- Braces a round flange against the side of the square tube that hangs beneath it, at the root of a lifting arm's forearm. One goes on each side.
- Datum: the flange's axis and its underside.
- Tube: 90 mm square with corners rounded to 8 mm, its side 45 mm from the axis, its top against the flange.
- Flange: 155 mm radius. M12 screw heads, 18 mm across, sit under it on a 136 mm radius, 15° to either side of the rib's middle plane.
- A weld bead of up to 7 mm runs along the corner between tube and flange.
- A 150 N sideways push on the load, 1.27 m below the flange, twists the joint by 190 N m.
- 120 a year, painted, indoors.

Without a brace, the flange reaches 110 mm out from the tube as a bare plate. A triangular web ties it back to the tube's side.

The 190 N m, taken by two ribs about 200 mm apart, is 950 N each. It acts about 55 mm out from the tube. On a root 10 mm thick and 68 mm high, which is what the cut corner leaves, that makes about 7 MPa, so the outline follows the welds and the screws rather than the stress.

It is laser-cut from 10 mm S235. It runs out to 145 mm, which leaves 10 mm of flange for the weld round its end. It stands 80 mm down the tube's 90 mm side, so it ends before the tube's rounded corner. The tip ends in a 10 mm edge, because a sharp point would burn away in welding. The inner corner is cut off by 12 mm to clear the existing bead. The screw heads are 21 mm away on each side, enough for a key.

The model, in build123d:

```python
"""Forearm rib, drawn flat: x runs out from the flange's axis, and y runs down from the flange's underside."""

from build123d import *

SNIPE = 12
GUSSET_R = 400
ARM = 90
ARM_RIB_T, ARM_RIB_H, ARM_RIB_R = 10, 80, 145


def near(sketch, *points):
    """The sketch's corners nearest to the points."""
    return [sketch.vertices().sort_by_distance((*p, 0))[0] for p in points]


r0 = ARM / 2
r1 = ARM_RIB_R
head = ARM / 2 + 30
height = ARM_RIB_H
t = ARM_RIB_T
toe = 10
knee = None

with BuildPart() as part:
    with BuildSketch() as outline:
        Polygon((r0 + SNIPE, 0), (r1, 0), (r1, toe), *[knee] * bool(knee), (head, height), (r0, height), (r0, SNIPE), align=None)
        if knee:
            fillet(near(outline, knee), GUSSET_R)
    extrude(amount=t)

result = part.part
```
